- Insulates the coils from the steel in one slot of a 220 V servo motor's stator.
- The slot is 45 mm long and symmetrical about x, measured from the shaft axis. Each wall runs through (36.66, 1.75), (37.93, 5.25), (51.94, 9.0) and (54.35, 0), with 0.5 mm corners.
- The mouth, at the first point, must stay open for a winding needle.
- Wire: 1 mm, enamelled, pulled tight over a rounded plastic bridge on each end of a tooth, 3.6 mm high.
- The bridges belong to two end rings, whose inner cheeks overhang the slot's lips 2.6 mm from the stack. The rest of the slot's end is open for the coils.
- Afterwards resin fills the slot. The winding stays below 120 C.
- Twelve a motor, 240,000 a year.
- Every tenth of a millimetre here is taken from the copper.

Space for copper argues for film rather than a moulded trough, whose walls would be several times thicker. I use polyester, 0.25 mm thick. The drive's peak of about 310 V puts only 1.2 kV on each millimetre of it.

One strip is cut on a steel-rule die and folded hot to the slot: along both lips, up the sides and into the shallow V of the floor. Its outer corners have the slot's own 0.5 mm radius, so it lies against the steel.

It is 50 mm long and stands 2.5 mm out of each end, where the wire leaves the slot for the bridges and the path along the surface to the steel is shortest. At the lips, the end rings' inner cheeks sit 0.1 mm beyond it and keep it from sliding while the coils are wound. Its edges stop 0.3 mm short of the mouth, out of the needle's way.

The part in CadQuery (millimetres):

```python
"""Slot liner."""

import math
import cadquery as cq

SHEET_T = 0.5
SHEETS = 90
STACK_L = SHEET_T * SHEETS
STATOR_ID = 71
TEETH = 12
TOOTH_W = 9.5
TOOTH_NECK = 38
TOOTH_ROOT = 52.5
SLOT_MOUTH = 3.5
SHOE_T = 1.2
SLOT_R = 0.5
LINER_T, LINER_OUT, LINER_SHORT = 0.25, 2.5, 0.3  # it stands out of the stack, and stops short of the slot's mouth


def outline(points):
    """A closed sketch through (u, v) or (u, v, corner radius)."""
    corners = [p[:2] for p in points]
    sketch = cq.Sketch().polygon([*corners, corners[0]])
    for u, v, radius in (p for p in points if len(p) == 3):
        sketch = sketch.reset().vertices(cq.selectors.NearestToPointSelector((u, v, 0))).fillet(radius)
    return sketch.reset()


def slot_corners(inset=0):
    """Round the wall of a slot that lies on the x axis, or that far inside it: the shoe's lip, the tooth's neck and root, the middle of the yoke, and back."""
    half, lip = math.pi / TEETH, math.sqrt((STATOR_ID / 2) ** 2 - (SLOT_MOUTH / 2) ** 2)
    cos, sin = math.cos(half), math.sin(half)
    side = [
        cq.Vector(lip + SHOE_T, -SLOT_MOUTH / 2),
        *(cq.Vector(r * cos + TOOTH_W / 2 * sin, TOOTH_W / 2 * cos - r * sin) for r in (TOOTH_NECK, TOOTH_ROOT)),
    ]
    wall = [*side, cq.Vector(TOOTH_ROOT / cos, 0), *(cq.Vector(p.x, -p.y) for p in side[::-1])]
    along = [(b - a).normalized() for a, b in zip(wall, wall[1:])]
    inward = [cq.Vector(-d.y, d.x) for d in along]
    return [p + (a + b) * (inset / (1 + a.dot(b))) for p, a, b in zip(wall, inward[:1] + inward, inward + inward[-1:])]


def liner_corners(inset=0):
    start, *bends, end = slot_corners(inset)
    return [start + (bends[0] - start).normalized() * LINER_SHORT, *bends, end + (bends[-1] - end).normalized() * LINER_SHORT]


def make_slot_liner():
    """Film folded to the slot's wall; z = 0 is its front end."""
    outer, inner = ([(p.x, p.y, SLOT_R - inset) for p in liner_corners(inset)] for inset in (0, LINER_T))
    section = outline([outer[0][:2], *outer[1:-1], outer[-1][:2], inner[-1][:2], *inner[-2:0:-1], inner[0][:2]])
    return cq.Workplane("XY").placeSketch(section).extrude(STACK_L + 2 * LINER_OUT)


result = make_slot_liner()
```
